Two 1.6 mm plastic half shells of a drone's body meet edge to edge at z = -20 mm, and something behind the port seam must line them up, join them for good and keep spray out. From the rotor centre, the seam runs forward from x = -50, where another such piece ends, along a flank about 175 mm out. It goes round an arm stub at 60 degrees, 151 mm wide, whose end wall stands 312 mm out and has a 51 mm hole centred on z = 0, and then to the bow wall at x = 232, where the flank is about 141 mm out. Two hollows in the upper shell reach down behind the seam, and the piece must follow them. One is a lock pin's well in the stub's forward flank, 36 mm long and centred 281 mm out, with its floor at z = -13.5 and its inner wall 59 mm from the arm's axis. The other is a scoop with 35-degree sides, whose floor starts at x = -48, 158.5 mm out and at z = -8, and runs aft and up. The bow's opening must stay clear. Yearly need: 50.

The seam bends in plan and the skins lean differently above and below it, so a flat strip wouldn't lie against both. I sinter the piece in PA12 to the shells' inner shape; at 50 a year no tool pays.

It is 1 mm thick and 24 mm high: 12 mm of lap on each shell for the adhesive, with a 0.2 mm bond line. It is bonded into the lower shell first, and its upper half then guides the other shell into line. At the stub's end the spar hole cuts into it, but the hole reaches only to z = -25.5 and the strip to -32, so 6.5 mm remains underneath and it stays one piece. It stops at x = 225, short of the bow wall, and 0.2 mm before the joint at x = -50.

CAD program (CadQuery, mm):

```python
"""Port strip."""

import math
import cadquery as cq

DIAGONAL = 1650
ARM_ANGLES = (60, 180, 300)
WALL, DECK_Z, HULL_Z, NOSE_X = 1.6, 42, -186, 232
SEAM_Z = -20
DRAFT = 1.2
TRIM = 4
LAP, STRIP_T, STRIP_BOND, STRIP_SPLIT = 12, 1, 0.2, -50  # strips back the shells' and fairings' seams: their lap on each half, thickness and bond line; x where the hull's three meet
EDGE_R, CREASE_R, DISH = 5, 6, 35  # a formed skin's edges and creases are round, and the sides of its shallow steps slope so many degrees
BACK = [  # x, then y and z of the shoulder's lower edge, y of the chine, y and z of the deck's edge
    (-332, 118, -53, 128, 42, 38), (-298, 141, -61, 149, 52, 38), (-255, 150, -69, 158, 78, 38), (-210, 157, -77, 165, 118, 42), (-140, 166, -88, 172, 128, 42),
    (-20, 170, -104, 176, 130, 42), (60, 166, -108, 174, 130, 42), (160, 150, -108, 161, 126, 42), (NOSE_X + 7 * TRIM, 120, -108, 134, 101, 42)]
BACK_RADII, BACK_STATIONS = (10, 20, 12), 25
STUB_END = 312
TAIL_NOTCH = [(-335, 154, 2), (-STUB_END, 84, 40)]  # the back is cut away round the tail arm
ROOT, ROOT_RADII = (52, -60, 80, 46, 38), (22, 24, 22)
STUB = [(80, 80, -88, 128, 84, 32), (120, 76, -86, 122, 78, 34), (170, 64, -77, 98, 58, 36), (230, 56, -68, 85, 49, 38), (STUB_END + TRIM, *ROOT)]
SCOOP, SCOOP_AT, SCOOP_LEAN = [(-48, 0, 4), (-44, 75, 4), (-143, 75, 4), (-141, 14, 4), (-124, 0, 4)], (158.5, -8), 33  # x, and up its floor; y and z of its lower edge
LOCK_WELL, LOCK_GAP = (18, -13.5, 8), 1  # half length, floor, corner radius; open upward
SPAR_WAY = 51
SOCKET_W = 60
LOCK_SIDE_R = 281
ARM_LOCK_GRIP = 90
SLOPE = math.tan(math.radians(DRAFT))


def bends(spots, radii):
    """Start, middle and end of the arc that rounds each inner corner of a run of points."""
    arcs = []
    for before, spot, after, radius in zip(spots, spots[1:], spots[2:], radii):
        back, on = (before - spot).normalized(), (after - spot).normalized()
        half = back.getAngle(on) / 2
        leg, rise = radius / math.tan(half), radius / math.sin(half) - radius
        arcs.append((spot + back * leg, spot + (back + on).normalized() * rise, spot + on * leg))
    return arcs


def rounded(corners, plane):
    """A closed outline on plane through corners (u, v, radius)."""
    spots = [plane.toWorldCoords((u, v)) for u, v, _ in corners]
    arcs = bends([spots[-1], *spots, spots[0]], [r for _, _, r in corners])
    return cq.Wire.assembleEdges([edge for arc, after in zip(arcs, arcs[1:] + arcs[:1])
                                  for edge in (cq.Edge.makeThreePointArc(*arc), cq.Edge.makeLine(arc[2], after[0]))])


def level_outline(corners, z):
    return rounded(corners, cq.Plane.named("XY", (0, 0, z)))


def both_sides(half):
    """A section from the corners of one side, listed from the bottom up."""
    return [*half, *((-u, v, r) for u, v, r in reversed(half))]


def plan(half):
    """A plan from the corners of the port side, listed from the nose aft."""
    return [*half, *((x, -y, r) for x, y, r in reversed(half))]


def inset(corners, wall, lean=None):
    """Anticlockwise corners moved inward by wall; with lean, the side that ends at each corner by so many walls."""
    out, lean = [], lean or [1] * len(corners)
    for before, (u, v, r), after, p, q in zip(corners[-1:] + corners, corners, corners[1:] + corners[:1], lean, lean[1:] + lean[:1]):
        a, b = cq.Vector(u - before[0], v - before[1]).normalized(), cq.Vector(after[0] - u, after[1] - v).normalized()
        spot = cq.Vector(u, v) + cq.Vector(-a.y - b.y, a.x + b.x) * (p * wall / (1 + a.dot(b)))
        if p != q:
            spot = spot + a * ((p - q) * wall / a.cross(b).z)
        out.append((spot.x, spot.y, max(r - wall, 1)))
    return out


def eased(rows, count):
    """count rows at even steps of their first number, on curves through the given ones that never overshoot."""
    rates = [[(v - u) / (b[0] - a[0]) for u, v in zip(a, b)] for a, b in zip(rows, rows[1:])]
    slopes = [rates[0], *([2 * p * q / (p + q) if p * q > 0 else 0 for p, q in zip(a, b)] for a, b in zip(rates, rates[1:])), rates[-1]]
    out = []
    for i in range(count):
        s = rows[0][0] + (rows[-1][0] - rows[0][0]) * i / (count - 1)
        k = min(sum(row[0] <= s for row in rows), len(rows) - 1) - 1
        h = rows[k + 1][0] - rows[k][0]
        t = (s - rows[k][0]) / h
        out.append([(1 + 2 * t) * (1 - t) ** 2 * a + t * (1 - t) ** 2 * h * p + t * t * (3 - 2 * t) * b + t * t * (t - 1) * h * q
                    for a, b, p, q in zip(rows[k], rows[k + 1], slopes[k], slopes[k + 1])])
    return out


def section(sizes, radii):
    return both_sides(list(zip(sizes[0::2], sizes[1::2], radii)))


def crowned(sizes, radius, level):
    """A flank's sizes with its chine's height put in, such that the rounded chine is widest at level."""
    low_y, low_z, y, top_y, top_z = sizes
    z = level
    for _ in range(6):
        above, below = math.atan2(y - top_y, top_z - z), math.atan2(y - low_y, z - low_z)
        z = level + radius * math.sin((above - below) / 2) / math.cos((above + below) / 2)
    return low_y, low_z, y, z, top_y, top_z


def leans(levels):
    """For each side of each level (place, corners) of a loft: how many walls it must move in, to leave one wall square to its slope."""
    def between(low, high):
        moves = [cq.Vector(*b[:2]) - cq.Vector(*a[:2]) for a, b in zip(low[1], high[1])]
        sides = [(cq.Vector(*b[:2]) - cq.Vector(*a[:2])).normalized() for a, b in zip(low[1][-1:] + low[1], low[1])]
        return [math.hypot(1, side.cross(a + b).z / 2 / (high[0] - low[0])) for side, a, b in zip(sides, moves[-1:] + moves, moves)]
    spans = [between(*pair) for pair in zip(levels, levels[1:])]
    return [[(p + q) / 2 for p, q in zip(below, above)] for below, above in zip(spans[:1] + spans, spans + spans[-1:])]


def faceted(rows, radii, count, wall):
    """The room inside a solid along X through rows (x, then y and z of each corner from the bottom up), formed from sheet and widest at the seam."""
    levels = [(row[0], section(crowned(row[1:], radii[1], SEAM_Z), radii)) for row in eased(rows, count)]
    return cq.Solid.makeLoft([rounded(inset(corners, wall, lean), cq.Plane.named("YZ", (x, 0, 0))) for (x, corners), lean in zip(levels, leans(levels))])


def shortened(levels, wall):
    """Levels (z, corners) whose first and last move in by wall."""
    def moved(level, toward):
        share = wall / abs(toward[0] - level[0])
        return level[0] + share * (toward[0] - level[0]), [[u + share * (v - u) for u, v in zip(a, b)] for a, b in zip(level[1], toward[1])]
    return [moved(*levels[:2]), *levels[1:-1], moved(*levels[:-3:-1])]


def stacked(levels, wall):
    """A ruled solid through levels (z, anticlockwise corners), from the bottom up, moved in by wall all round."""
    return cq.Solid.makeLoft([level_outline(inset(corners, wall), z) for z, corners in shortened(levels, wall)], True)


def oblong(x0, x1, y0, y1, radius):
    return [(x1, y1, radius), (x0, y1, radius), (x0, y0, radius), (x1, y0, radius)]


def polar(radius, angle):
    return radius * math.cos(math.radians(angle)), radius * math.sin(math.radians(angle))


def spun(spot, angle):
    """A point in plan, turned about the origin."""
    c, s = polar(1, angle)
    return spot[0] * c - spot[1] * s, spot[0] * s + spot[1] * c


PORT_ARM = cq.Location((0, 0, 0), (0, 0, 1), ARM_ANGLES[0])
SIDE_LOCK_Y = ARM_LOCK_GRIP - SOCKET_W / 2  # the seat of a front arm's lock pin
REACH = DIAGONAL / 2  # a block of this size holds the whole fuselage


def round_ended(solid, radius):
    """With the edges of its lowest face rounded."""
    return cq.Workplane(obj=solid).faces("<Z").edges().fillet(radius).val()


def dish(corners, floor, wall, height):
    """What is cut away for a shallow step with sloping sides, from anticlockwise corners on its floor."""
    edge, flare = wall * math.tan(math.radians(DISH / 2)), height / math.tan(math.radians(DISH))
    cut = cq.Solid.makeLoft([level_outline(inset(corners, -edge - grow), rise - wall) for grow, rise in ((0, 0), (flare, height))], True)
    return round_ended(cut, CREASE_R + wall).moved(cq.Location(floor))


def scoop(wall):
    """Between tail and front arm, on the port side."""
    floor = cq.Plane((0, *SCOOP_AT), (-1, 0, 0), (0, *polar(1, SCOOP_LEAN)))
    return cq.Workplane(obj=dish([(-x, up, r) for x, up, r in reversed(SCOOP)], floor, wall, 20))


def end_walls(wall):
    """The bow, the stubs' ends and the tail's notch, drafted both ways from the seam."""
    c, s = polar(1, ARM_ANGLES[0])
    corners = plan([(NOSE_X, (STUB_END - NOSE_X * c) / s, 2), (*spun((STUB_END, 100), ARM_ANGLES[0]), 2), *TAIL_NOTCH])
    return cq.Solid.makeLoft([level_outline(inset(corners, wall + abs(z - SEAM_Z) * SLOPE), z) for z in (HULL_Z - 10, SEAM_Z, DECK_Z + 10)], True)


def softened(body, parts, radius):
    """With the edges rounded where its parts meet: those that lie on no edge of a part."""
    old = cq.Compound.makeCompound([edge for part in parts for edge in part.val().Edges()])
    return (
        body.edges()
        .filter(lambda edge: cq.Vertex.makeVertex(*edge.positionAt(0.5).toTuple()).distance(old) > 1e-3)
        .fillet(radius)
        .clean()
    )


def port_side(wall):
    """The room inside the fuselage with its port arm's stub; only what shapes its seam."""
    half, floor, corner = LOCK_WELL
    levels = [(z, oblong(LOCK_SIDE_R - half - z * SLOPE, LOCK_SIDE_R + half + z * SLOPE, -110, LOCK_GAP - SIDE_LOCK_Y + z * SLOPE, corner)) for z in (floor, DECK_Z + 4)]
    edge, crease = EDGE_R - wall, CREASE_R + wall
    back = cq.Workplane(obj=faceted(BACK, BACK_RADII, BACK_STATIONS, wall))
    stub = cq.Workplane(obj=faceted(STUB, ROOT_RADII, 8, wall).moved(PORT_ARM))
    ends = cq.Workplane(obj=end_walls(wall))
    well = cq.Workplane(obj=round_ended(stacked(levels, -wall), EDGE_R + wall).moved(PORT_ARM))

    body = softened(back.union(stub), (back, stub), crease)
    body = softened(body.intersect(ends), (body, ends), edge)
    body = softened(body.cut(well), (body, well), edge)
    return body.cut(scoop(wall))


# for the spar
spar_way = (
    cq.Workplane("YZ", origin=(STUB_END - 5, 0, 0))
    .circle(SPAR_WAY / 2)
    .extrude(8)
    .rotate((0, 0, 0), (0, 0, 1), ARM_ANGLES[0])
)

# Inside the shells' seam, on the port side. Its strips are bonded in the lower shell first, and line up the upper.
strip_x = STRIP_SPLIT + STRIP_BOND
strip = (
    cq.Workplane("XY", origin=(strip_x, 0, SEAM_Z - LAP))
    .box(NOSE_X - 7 - strip_x, REACH, 2 * LAP, centered=False)
    .intersect(port_side(WALL + STRIP_BOND))
    .cut(port_side(WALL + STRIP_BOND + STRIP_T))
    .cut(spar_way)
)

result = strip
```
